Inside a robot's welded aluminium hull, an equipment plate and a battery strap are held down by M4 screws at six points, and this part gives each screw its thread without piercing the 2 mm floor. The screws reach 8 mm below the plate's underside; other screw ends hang up to 4 mm below that plate, and nuts stand 2 mm up from the floor, with the ends of their screws 3 mm up. At the tightest place the edge of a floor opening is 10 mm from the screw's axis. A jolt of 10 g on the 2.9 kg battery pulls up with about 140 N at each of two points. With six in a robot, the shop makes 150 a year.

Each screw needs a thread that stands on the floor and leaves the sheet whole. A plain round boss, turned from 6061 bar and welded round its foot, does this with one tool set-up.

It is 10 mm high. The screw reaches 8 mm in, so it never touches the floor, and its thread is two diameters long, ample for 140 N in aluminium. The same height clears the 4 mm of screw ends above and the 3 mm of nuts and screw ends below.

The diameter is 12 mm: 4 mm of wall round the thread, and 4 mm of floor for the weld beside the opening. The M4 thread runs right through, so there is no blind bottom to tap to. A 0.5 mm chamfer takes the sharp edge off the top.

CAD program (CadQuery, mm):

```python
"""Floor boss."""

import cadquery as cq

BOSS_D = 12
BOSS_H = 10
LEAD_IN = 0.5

boss = (
    cq.Workplane("XY")
    .circle(BOSS_D / 2)
    .extrude(BOSS_H)
    .faces(">Z")
    .edges()
    .chamfer(LEAD_IN)
    .faces(">Z")
    .workplane()
    .hole(4)  # tapped M4
)

result = boss
```
